Root of a prosthetic index or middle finger, fixed to the palm's frame; it holds the axle and worm drive. Datum: x along the axle, z up the straight finger, y to the back of the hand.

- Axle bush: 6.03 mm outside, x −1.47 to 3.67. The lever's hub, 7.6 mm across, follows from x 3.7.
- Wheel: 11.0 mm across, x −4.8 to −1.6.
- Gear cover: closes the drum's open side at x −5.0 and keeps the grease in; M1.6 screw along x at y 0.9, z −7.5.
- Worm: 7 mm, parallel to z at x −3.2, y 8.0. Guide 5.03 mm at z 4 to 6; gland M8 × 0.5 at z −6.6 to −4; motor face z −9.5, pilot 8 mm, held by an M2 set screw along x at z −7.9.
- Curl link: 1 mm thick at x 0, on a 2 mm pin at y 2.6, z 5.0.
- Frame: groove 3.7 mm wide at x 3.8, floor at y 2.0, M1.6 threads at z −11.7 and −18.
- Straight finger: the lever's edge at y 3.8, x 5.1 to 6.8, must stop here.

Loads: 2.5 Nm through the wheel, 6.2 Nm on the stop. Bare to sweat; 600 a year.

Axle and worm must keep their 8.0 mm distance, so one piece holds both. It is milled from titanium grade 5, which stands sweat uncoated, is lighter than steel and bears the load on the stop. It is harder to cut than grade 2, above all in the small threads.

- The drum is 13 mm across and 10 mm wide. An 11.4 mm pocket takes the wheel, and the 5 mm web beside it holds the bush, which stands 0.07 mm proud at each end.
- The worm sits in a 10 mm square barrel, bored from the motor's side and closed at the top.
- The link's slot is 1.2 mm wide. A 16 mm saw cuts it and stops short of the worm's bore, so the grease stays in.
- A 3.6 mm tongue fits the frame's groove with two M1.6 screws.
- A lug stops the lever between z 3.5 and 7. It takes 6.2 Nm / 5.25 mm = 1,180 N, and its 3.5 × 2.7 mm root about 270 MPa in bending, just under the 275 at which titanium grade 2 yields. But shear peaks in the middle of the root at 1.5 × 1,180 N / (3.5 × 2.7 mm), about 190 MPa, and grade 2 yields in shear at 275 / √3 = 159: in that grade the lug would be overloaded by nearly a fifth. Grade 5 yields at about 830 MPa, 480 in shear, which is 2.5 times the peak; the stop is still to be tested.

The part in FreeCAD (millimetres):

```python
"""Wide knuckle."""

import math
import FreeCAD as App
import Part
from FreeCAD import Vector

X, Y, Z = Vector(1, 0, 0), Vector(0, 1, 0), Vector(0, 0, 1)
M16 = 1.6
M16_CLEAR = 1.8
M2 = 2.0
WAFER_T = 0.6
PIN_D = 2.0
PIN_SINK = 2.5
PIN_EDGE = 0.2
GAP = 0.1
LEAD_IN = 0.6
CLOSE = 0.03  # play of the drives' ground journals, and at their shoulders
MODULE = 0.5
TEETH = 20
WORM_PITCH_D = 6.0
GUIDE_Z = 4.0
WHEEL_W, WHEEL_X, WHEEL_ROOM = 3.2, -3.2, 5.7
CENTRES = (TEETH * MODULE + WORM_PITCH_D) / 2
BORE_D, BORE_TOP, GUIDE_D, GUIDE_DRILL, GUIDE_L, UNREAMED = 7.5, 3.3, 5.0, 4.9, 2.0, 0.5
GLAND_D = 8.0
GLAND_TAPPED = 6.5
BLOCK, BLOCK_TOP, BLOCK_BEVEL, MOTOR_Z = 5.0, 7.0, 2.0, -9.5  # half width, closed end, edge bevel, motor face
MOTOR_SCREW_Z = MOTOR_Z + 1.6
SQUARE_L = 2.4
BUSH_D = 6.0
TAKE_UP = 0.2
WEB_X = WHEEL_X + WHEEL_W / 2 + TAKE_UP
DRUM_R, SLOT_W = 6.5, 1.2
SAW_D, INSIDE_R = 16.0, 2.1  # the slot ends short of the worm's bore
GEAR_SCREW, GEAR_EAR = (0.9, -7.5), 2.0
SEAT_Y = CENTRES - BLOCK
TONGUE_X, TONGUE_Y, TONGUE_Z, TONGUE_SCREWS = (2.0, 5.6), SEAT_Y - 1, (-20.5, -7.0), (-11.7, -18.0)  # keyed in a groove of the frame
TONGUE_MID, TONGUE_BACK, TONGUE_ROOT, TONGUE_SEAT, SPOT_FACE = sum(TONGUE_X) / 2, 10.0, -6.0, 9.0, 4.0
STOP_Z = 3.5  # above it a lug stops the straight finger's lever; the shear in its root calls for titanium grade 5
ANCHOR, ANCHOR_END = (2.6, 5.0), -2.7  # the link's fixed pin and the end of its hole
DRUM, LEVER, SAW = 5.0, 6.8, (-2.0, 8.2)
LEVER_R = 3.8
HUB_FLOOR = LEVER - WAFER_T - GAP - SQUARE_L - GAP  # the lever's hub runs on into the drum, to here


def polar(r, degrees):
    return r * math.cos(math.radians(degrees)), r * math.sin(math.radians(degrees))


def box(xs, ys, zs):
    return Part.makeBox(xs[1] - xs[0], ys[1] - ys[0], zs[1] - zs[0], Vector(xs[0], ys[0], zs[0]))


def hole(shape, at, way, d, depth, sink=0.0, point=False):
    """A hole from at along way, with a 90 degree countersink or a drill point."""
    at = Vector(*at)
    shape = shape.cut(Part.makeCylinder(d / 2, depth, at, way))
    if sink:
        shape = shape.cut(Part.makeCone(sink / 2, d / 2, (sink - d) / 2, at, way))
    if point:
        shape = shape.cut(Part.makeCone(d / 2, 0, d / 2 * math.tan(math.radians(20)), at + way * depth, way))
    return shape


def arc(centre, r, start, end):
    """The shorter arc round centre from start to end."""
    middle = centre + ((start - centre) + (end - centre)).normalize() * r
    return Part.Arc(start, middle, end).toShape()


def drum_half(x, inside, foot):
    """Half of the drum from x on: inside is the centre of its inside fillet, foot the edges and corners below that."""
    top = Vector(x, *polar(DRUM_R, 98))
    axis = Vector(x, 0, 0)
    start = axis + (inside - axis) * (DRUM_R / (DRUM_R + INSIDE_R))
    edges, end, corners = foot
    back = [(TONGUE_BACK, MOTOR_Z), (TONGUE_BACK, TONGUE_ROOT), (DRUM_R, -1), (DRUM_R, BLOCK_TOP), (SEAT_Y, BLOCK_TOP)]
    outline = Part.makePolygon(corners + [Vector(x, y, z) for y, z in back] + [top])
    wire = Part.Wire([Part.Arc(top, Vector(x, -DRUM_R, 0), start).toShape(),
                      arc(inside, INSIDE_R, start, end), *edges, *outline.Edges])
    return Part.Face(wire).extrude(X * DRUM)


def gear_half():
    """The drum's open side, with a lug for the cover's screw."""
    screw = Vector(-DRUM, *GEAR_SCREW)
    reach = math.hypot(*GEAR_SCREW)
    r_drum, r_ear = DRUM_R + INSIDE_R, GEAR_EAR + INSIDE_R
    along = (r_drum**2 - r_ear**2 + reach**2) / (2 * reach)
    aside = math.sqrt(r_drum**2 - along**2)
    uy, uz = GEAR_SCREW[0] / reach, GEAR_SCREW[1] / reach
    inside = Vector(-DRUM, along * uy + aside * uz, along * uz - aside * uy)
    end = screw + (inside - screw) * (GEAR_EAR / r_ear)
    bottom = Vector(-DRUM, GEAR_SCREW[0], MOTOR_Z)
    return drum_half(-DRUM, inside, ([arc(screw, GEAR_EAR, end, bottom)], end, [bottom]))


def root_half():
    """The drum's other side, with the root of the tongue."""
    y = TONGUE_Y - INSIDE_R
    inside = Vector(0, y, -math.sqrt((DRUM_R + INSIDE_R)**2 - y**2))
    end = Vector(0, TONGUE_Y, inside.z)
    return drum_half(0, inside, ([], end, [end, Vector(0, TONGUE_Y, MOTOR_Z)]))


def worm_block(x, y, z0, z1):
    """The square barrel round a worm, with its two back edges bevelled."""
    block = box((x - BLOCK, x + BLOCK), (y - BLOCK, y + BLOCK), (z0, z1))
    edges = [e for e in block.Edges if e.BoundBox.ZLength > 1 and e.CenterOfMass.y > y + BLOCK - 0.01]
    return block.makeChamfer(BLOCK_BEVEL, edges)


def worm_bore(shape, at, way):
    """From the motor's face: its pilot's seat and the gland's thread, the worm's room, the thrust guide's seat."""
    shape = hole(shape, at, way, GLAND_D, GLAND_TAPPED)
    shape = hole(shape, at, way, BORE_D, BORE_TOP - MOTOR_Z)
    shape = hole(shape, at, way, GUIDE_D, GUIDE_Z + GUIDE_L - MOTOR_Z - UNREAMED)
    return hole(shape, at, way, GUIDE_DRILL, GUIDE_Z + GUIDE_L - MOTOR_Z)


def make_knuckle():
    part = gear_half().fuse(root_half()).removeSplitter()
    part = part.fuse(worm_block(WHEEL_X, CENTRES, MOTOR_Z, BLOCK_TOP)).removeSplitter()
    part = part.fuse(box(TONGUE_X, (TONGUE_Y, TONGUE_BACK), TONGUE_Z)).removeSplitter()
    part = part.fuse(box((DRUM, LEVER), (LEVER_R + CLOSE, DRUM_R), (STOP_Z, BLOCK_TOP))).removeSplitter()
    # slot for the link
    part = part.cut(Part.makeCylinder(SAW_D / 2, SLOT_W, Vector(-SLOT_W / 2, *SAW), X))
    part = hole(part, (WEB_X, 0, 0), -X, 2 * WHEEL_ROOM, 2 * BLOCK)
    part = hole(part, (HUB_FLOOR, 0, 0), X, 2 * (LEVER_R + GAP), DRUM - HUB_FLOOR)
    part = hole(part, (HUB_FLOOR, 0, 0), -X, BUSH_D, 2 * BLOCK, BUSH_D + LEAD_IN)
    part = hole(part, (-DRUM, *GEAR_SCREW), X, M16, DRUM + 0.7)
    part = hole(part, (DRUM, *ANCHOR), -X, PIN_D, DRUM - ANCHOR_END, point=True)
    part = hole(part, (DRUM, *ANCHOR), -X, PIN_SINK, PIN_EDGE, point=True)
    part = worm_bore(part, (WHEEL_X, CENTRES, MOTOR_Z), Z)
    for z in TONGUE_SCREWS:
        part = hole(part, (TONGUE_MID, TONGUE_BACK, z), -Y, M16_CLEAR, TONGUE_BACK)
        part = hole(part, (TONGUE_MID, TONGUE_SEAT, z), Y, SPOT_FACE, BLOCK)
    part = hole(part, (WHEEL_X, CENTRES, MOTOR_SCREW_Z), X, M2, 2 * BLOCK)
    return part.removeSplitter()


result = make_knuckle()
Part.show(result)
```
